Design the shaft between a gearmotor and a track's toothed wheel, so that belt loads stay off the gearbox. Positions run outboard from the belt's middle.

- Gearbox: face at −39.76; output shaft 12 mm, 25 mm long, with a 4 × 4 × 16 key (DIN 6885) centred at −24.76.
- Lip seal for a 25 mm shaft, lip at −31.8.
- Two 6805 bearings (25 mm bore), at −19 to −12 and 12 to 19.
- Toothed wheel: web from −7 to 1, bore 28.02 mm, four M4 threads on a 40 mm circle, screwed from inboard.
- A cap, held by a central M4 screw, clamps the outer bearing's inner ring at 19.

Peak torque is 10 N m, radial load 400 N at the middle. The outer end gets wet. 300 a year.

The shaft takes torque at one end, passes it to the wheel in the middle and carries the belt on a bearing at each side. It is turned from 303 stainless, which resists rust under the seal and cuts well.

Both journals are 25.01 mm for a light press, with shoulders at ±12. The inner one runs on to −35.5, so the seal's lip has a full-size surface. A 52 mm flange, 4 mm thick, lies against the wheel's web with four sunk screws; 10 N m puts only 125 N on each.

The gearbox shaft enters a blind 12.02 mm bore, so water cannot pass through. The broached keyway ends in a 16.6 mm relief that takes the chips and leaves 4.2 mm of wall under the bearing. At peak torque the key's side bears about 90 MPa.

The outer end stops at 18.8, 0.2 mm short of the bearing's face, so the cap clamps the ring and not the shaft.

The part in CadQuery (millimetres):

```python
"""Drive shaft."""

from math import hypot
import cadquery as cq

PITCH = {3: 0.5, 4: 0.7, 5: 0.8, 6: 1, 12: 1.75}
CLEAR = {3: 3.4, 4: 4.5, 5: 5.5, 6: 6.6}
SUNK_HEAD = 2.24  # ISO 10642 head over thread
DRILL_POINT = 0.3  # height of a 118 degree point over its diameter
LEAD_IN = 0.5
GROOVE_W = 14
B6805 = (25, 37, 7, 28.8)
JOURNAL_GRIP = 0.01
SLIP = 0.02
SHAFT_SEAT_D, SHAFT_FLANGE_D, SHAFT_FLANGE_T, SHAFT_SCREWS, SHAFT_PCD = 28, 52, 4, 4, 40
BEARING_U = 12  # the inner face of each drive bearing
SHAFT_START, SHAFT_END, SHAFT_TAP, SHAFT_DRILL = -35.5, 18.8, 10, 13
RELIEF_U, RELIEF_D, POCKET_U, POCKET_D = (-18, -14), 16.6, -13, 11.8  # chip room behind the keyway, and the drilled end of the bore
OUTPUT_D = 12
KEY_W = 4
KEYWAY_TO = 7.8


def contour(corners):
    """A turned contour as (diameter, z) points, from low z to high; a third number chamfers that corner, at an end against the end face."""
    points = []
    for k, (d, z, *size) in enumerate(corners):
        if not size:
            points.append((d, z))
            continue
        for d2, z2 in (corners[k - 1][:2] if k else (d - 1, z), corners[k + 1][:2] if k < len(corners) - 1 else (d - 1, z)):
            run = hypot((d2 - d) / 2, z2 - z)
            points.append((d + (d2 - d) * size[0] / run, z + (z2 - z) * abs(size[0]) / run))
    return points


def bore(corners):
    """As contour, for a bore: chamfers at its ends open outward."""
    return contour([(*c[:2], -c[2]) if len(c) == 3 and k in (0, len(corners) - 1) else c for k, c in enumerate(corners)])


def section(outside, inside):
    """The half section between an outer contour and a bore, to revolve about Z."""
    return cq.Workplane("XZ").polyline([(d / 2, z) for d, z in outside + inside[::-1]]).close()


def blind_thread(thread, tapped, drilled):
    """The half section of a blind tapped hole that runs down from z = 0."""
    core = thread - PITCH[thread]
    return section([(core, -drilled), (core, -tapped), (thread, -tapped), (thread, 0)], [(0, -drilled - DRILL_POINT * core), (0, 0)])


def tapped_hole(thread, tapped, drilled):
    return blind_thread(thread, tapped, drilled).revolve(360, (0, 0, 0), (0, 1, 0))


JOURNAL_D, WEB_LOW = B6805[0] + JOURNAL_GRIP, -GROOVE_W / 2
DRIVE_SHAFT = (contour([(JOURNAL_D, SHAFT_START, 1), (JOURNAL_D, -BEARING_U), (SHAFT_SEAT_D, -BEARING_U), (SHAFT_SEAT_D, WEB_LOW - SHAFT_FLANGE_T),
                        (SHAFT_FLANGE_D, WEB_LOW - SHAFT_FLANGE_T, 0.3), (SHAFT_FLANGE_D, WEB_LOW, 0.3), (SHAFT_SEAT_D - SLIP, WEB_LOW),
                        (SHAFT_SEAT_D - SLIP, BEARING_U, 0.3), (JOURNAL_D, BEARING_U), (JOURNAL_D, SHAFT_END, LEAD_IN)]),
               bore([(OUTPUT_D + SLIP, SHAFT_START, LEAD_IN), (OUTPUT_D + SLIP, RELIEF_U[0]), (RELIEF_D, RELIEF_U[0]), (RELIEF_D, RELIEF_U[1]),
                     (POCKET_D, RELIEF_U[1]), (POCKET_D, POCKET_U), (0, POCKET_U + DRILL_POINT * POCKET_D), (0, SHAFT_END)]))

keyway = (
    cq.Workplane("XY", origin=(0, 0, SHAFT_START))
    .box(KEYWAY_TO, KEY_W, RELIEF_U[0] - SHAFT_START, centered=(False, True, False))  # DIN 6885 keyway
)
flange_low = cq.Workplane(cq.Plane(origin=(0, 0, WEB_LOW - SHAFT_FLANGE_T), xDir=(1, 0, 0), normal=(0, 0, -1)))

shaft = (
    section(*DRIVE_SHAFT)
    .revolve(360, (0, 0, 0), (0, 1, 0))
    .cut(keyway)
    .cut(tapped_hole(4, SHAFT_TAP, SHAFT_DRILL).translate((0, 0, SHAFT_END)))
    .copyWorkplane(flange_low)
    .polarArray(SHAFT_PCD / 2, 45, 360, SHAFT_SCREWS)
    .cskHole(CLEAR[4], SUNK_HEAD * 4, 90, SHAFT_FLANGE_T)
)

result = shaft
```
